- Carries a track sprocket, made of two discs, on a gearmotor's shaft.
- Datum: the end toward the motor, at 0.
- The shaft is 4 mm in diameter and reaches 10 mm in. From 2 mm inward it has a flat, 3.5 mm across.
- The inner disc is 1.5 mm thick and sits from 13.5 to 15 mm. It must slide on and be driven round; its hole is cut to suit.
- The outer disc seats on the far end, at 33 mm, held by a central M5 x 8 screw through 1.5 mm of sheet.
- Spacers between the discs leave a clear diameter of 20 mm.
- Peak torque 1.18 N m; track pull 46 N at 24 mm.
- It must come off with hand tools. 3,000 a year.

Nearly everything here lies on one axis, so this is a bar part: 6061-T6, 10 mm in diameter, turned in two set-ups.

The shaft's bore is 4.02 mm and runs 12 mm deep, 2 mm past the shaft's end. An M3 set screw at 6 mm bears on the middle of the shaft's flat. The 3 mm wall gives it six turns of thread.

From 11 mm outward a flat is milled 4 mm from the axis. It drives the inner disc, which slides on over the end, and leaves 1.5 mm of wall outside the M5 thread. That thread is 10 mm deep; the screw uses 6.5 mm.

Bending is slight: 46 N x 18 mm at the set screw's hole is 830 N mm, or about 13 MPa on the section modulus of 66 mm³ that the hole leaves. Both ends are chamfered, and the bore has a lead-in for the shaft.

The part in FreeCAD (millimetres):

```python
"""Coupling."""

import FreeCAD as App
import Part
from FreeCAD import Vector

TRACK_X = 94.5
SPROCKET_GAP = 18
COUPLING_D, COUPLING_FLAT, COUPLING_X, SET_SCREW_AT = 10, 4, 70.5, 6
COUPLING_BORE, COUPLING_THREAD, COUPLING_STEP = 12, 10, 11  # depths
MOTOR_SHAFT = 4

COUPLING_L = TRACK_X + SPROCKET_GAP / 2 - COUPLING_X
COUPLING_PLAY = 0.02

coupling = Part.makeCylinder(COUPLING_D / 2, COUPLING_L)
coupling = coupling.makeChamfer(0.4, [e for e in coupling.Edges if isinstance(e.Curve, Part.Circle)])
coupling = coupling.cut(Part.makeCylinder((MOTOR_SHAFT + COUPLING_PLAY) / 2, COUPLING_L))
coupling = coupling.cut(Part.makeCone(MOTOR_SHAFT / 2 + 0.3, MOTOR_SHAFT / 2 - 0.2, 0.5))  # lead-in
coupling = coupling.cut(Part.makeCylinder(5 / 2, COUPLING_THREAD, Vector(0, 0, COUPLING_L - COUPLING_THREAD)))  # M5
coupling = coupling.cut(Part.makeCylinder(4.2 / 2, COUPLING_L - COUPLING_BORE, Vector(0, 0, COUPLING_BORE)))
coupling = coupling.cut(Part.makeBox(COUPLING_D - COUPLING_FLAT, 2 * COUPLING_D, COUPLING_L,
                                     Vector(COUPLING_FLAT, -COUPLING_D, COUPLING_STEP)))
coupling = coupling.cut(Part.makeCylinder(3 / 2, COUPLING_D, Vector(0, 0, SET_SCREW_AT), Vector(1, 0, 0)))  # M3

result = coupling.removeSplitter()
Part.show(result)
```
